Design the left wall of a nursery chest. It carries the top and three drawers, about 480 N down in all. Datum: lower front corner of the inner face; y runs back, z up.

- The top and bottom panels are 385 deep and 730 apart; this part stands between them.
- Two front rails, 15 thick and 60 high, meet it at y 9.5, z 230 and 481; a rear rail at y 377.5, z 700. Each rail end has a cam-bolt bore 16 above its centre and a 6 mm dowel hole 16 below.
- A pine rail arrives at y 16 with 6 mm dowel holes at z 695.5 and 719.5.
- Drawer runners take 3.5 x 12 screws at y 37, 165 and 293, z 28, 279 and 530.
- A 3 mm back closes the rear edge.

The outer face is on show and gets wiped with a damp cloth. Buyers join the parts at home with a screwdriver. We need 2,000 a year.

Many holes, one clean face: that decides the part. I use 15 mm MDF, routed from the inner side, bored in its edges and painted white.

Every face hole is blind. The rails' cam bolts get 5 mm pilots 12 deep, leaving 3 mm of board. The runner screws get 2.5 mm pilots just over 11 deep.

The top is drawn down by two cams, at y 72 and 313. Their 15 mm pockets are 11 deep, which leaves 4 mm, and open inward where a screwdriver reaches them. Dowels at y 40 and 345 locate both the top and the bottom. The bottom is screwed on from below, so the lower edge has 2.8 mm pilots at y 72 and 313 for 4 x 40 screws.

Four 2 mm pilots in the rear edge take the back's screws. The outer face's edges are eased by 1 mm, so that paint holds on them.

The model, in OpenSCAD:

```openscad
// Left side.

$fn = 96;

DEPTH = 385;
HEIGHT = 760;
BASE_H = 140;
PANEL = 15;
EASE = 1;
SHEET = 3;  // back and drawer bottoms
SIDE_H = HEIGHT - 2 * PANEL;
SIDE_Z = BASE_H + PANEL;
TOP_Z = BASE_H + HEIGHT;
// joints of sides to top and bottom
DOWEL_YS = [40, DEPTH - 40];
FIXING_YS = [72, DEPTH - 72];
// rail height, and cam and dowel from its middle
RAIL_H = 60;
RAIL_SETBACK = 2;
RAIL_JOINT = 16;
RAIL_LAP = 12;  // a front rail reaches this far up behind the drawer front above it
// pine bearer under the top's front edge, and its dowels from its middle
TOP_RAIL_H = 45;
TOP_RAIL_T = 28;
TOP_RAIL_JOINT = 12;
BACK_ZS = [240, 420, 600, 780];
DOWEL_D = 6;
DOWEL_L = 30;
DOWEL_IN = 8;
CAM_D = 15;
CAM_FLOOR = 3.5;
CAM_EDGE = 34;
CAM_BORE = 8;
BOLT_PILOT = 5;
BOLT_IN = 11;
SCREW_L = 40;
PILOT = 2.8;
BACK_SCREW_L = 15;
BACK_PILOT = 2;
BOTTOM_SUNK = 1;  // keeps the bottom's screw heads inside its rounded ends
SPARE = 1;  // blind holes run on past what goes into them
FRONT_H = 228;
FRONT_GAP = 23;
FRONT_Z = BASE_H + 12;
BOX_UP = 18;
RUNNER_HOLE_Z = 13;
CABINET_YS = [37, 165, 293];
RUNNER_SCREW_D = 3.5;
RUNNER_SCREW_L = 12;
RUNNER_PILOT = 2.5;
FRONT_ZS = [for (k = [0:2]) FRONT_Z + k * (FRONT_H + FRONT_GAP)];
BOX_ZS = [for (z = FRONT_ZS) z + BOX_UP];
REAR_RAIL_Z = TOP_Z - PANEL - RAIL_H / 2;
RAILS = concat(
    [for (k = [1, 2]) [RAIL_SETBACK + PANEL / 2, FRONT_ZS[k] + RAIL_LAP - RAIL_H / 2]],
    [[DEPTH - PANEL / 2, REAR_RAIL_Z]]
);
TOP_RAIL_Y = RAIL_SETBACK + TOP_RAIL_T / 2;
TOP_RAIL_Z = TOP_Z - PANEL - TOP_RAIL_H / 2;
RUNNER_HEAD = RUNNER_SCREW_D / 2;  // height of a runner screw's head over the wood
TOP_RAIL_DOWELS = [for (end = [-1, 1]) [TOP_RAIL_Y, TOP_RAIL_Z + end * TOP_RAIL_JOINT]];
DOWEL_OUT = DOWEL_L - DOWEL_IN;

eps = 0.01;
middle = -PANEL / 2;

// Holes of an exact depth, down from points on a face.
module drill(points, d, depth) {
    for (p = points)
        translate([p[0], p[1], -depth])
            cylinder(d = d, h = depth + eps);
}

// Blind holes at points on a face, with room to spare.
module bore(points, d, depth) {
    drill(points, d, depth + SPARE);
}

// faces that are drilled, each with z pointing out of the wood
module bottom() {
    mirror([0, 0, 1]) children();
}

module top() {
    translate([0, 0, SIDE_H]) children();
}

module inside() {
    rotate([90, 0, 90]) children();
}

module back() {
    translate([0, DEPTH, 0]) mirror([0, 1, 0]) rotate([90, 0, 0]) children();
}

// Section through the panel, with its outer corners rounded.
module section(length) {
    hull() {
        translate([-PANEL + EASE, 0])
            square([PANEL - EASE, length]);
        for (y = [EASE, length - EASE])
            translate([-PANEL + EASE, y])
                circle(r = EASE);
    }
}

// Panel with all four edges of its outer face rounded.
module panel() {
    intersection() {
        linear_extrude(SIDE_H)
            section(DEPTH);
        translate([0, DEPTH, 0])
            rotate([90, 0, 0])
                linear_extrude(DEPTH)
                    section(SIDE_H);
    }
}

difference() {
    panel();

    // cam joints to the top: bolt bores, then cam pockets
    top() drill([for (y = FIXING_YS) [middle, y]], CAM_BORE, CAM_EDGE);
    inside() drill([for (y = FIXING_YS) [y, SIDE_H - CAM_EDGE]], CAM_D, PANEL / 2 + CAM_FLOOR);

    // dowels to top and bottom, and screws from the bottom
    bottom() bore([for (y = DOWEL_YS) [middle, y]], DOWEL_D, DOWEL_OUT);
    top() bore([for (y = DOWEL_YS) [middle, y]], DOWEL_D, DOWEL_OUT);
    bottom() bore([for (y = FIXING_YS) [middle, y]], PILOT, SCREW_L - PANEL + BOTTOM_SUNK);

    // rails
    inside() {
        bore([for (p = RAILS) [p[0], p[1] - SIDE_Z + RAIL_JOINT]], BOLT_PILOT, BOLT_IN);
        bore([for (p = RAILS) [p[0], p[1] - SIDE_Z - RAIL_JOINT]], DOWEL_D, DOWEL_IN);
        bore([for (p = TOP_RAIL_DOWELS) [p[0], p[1] - SIDE_Z]], DOWEL_D, DOWEL_IN);
    }

    // drawer runners
    inside()
        bore(
            [for (z = BOX_ZS, y = CABINET_YS) [y, z - SIDE_Z + RUNNER_HOLE_Z]],
            RUNNER_PILOT,
            RUNNER_SCREW_L - RUNNER_HEAD
        );

    // back
    back() bore([for (z = BACK_ZS) [middle, z - SIDE_Z]], BACK_PILOT, BACK_SCREW_L - SHEET);
}
```
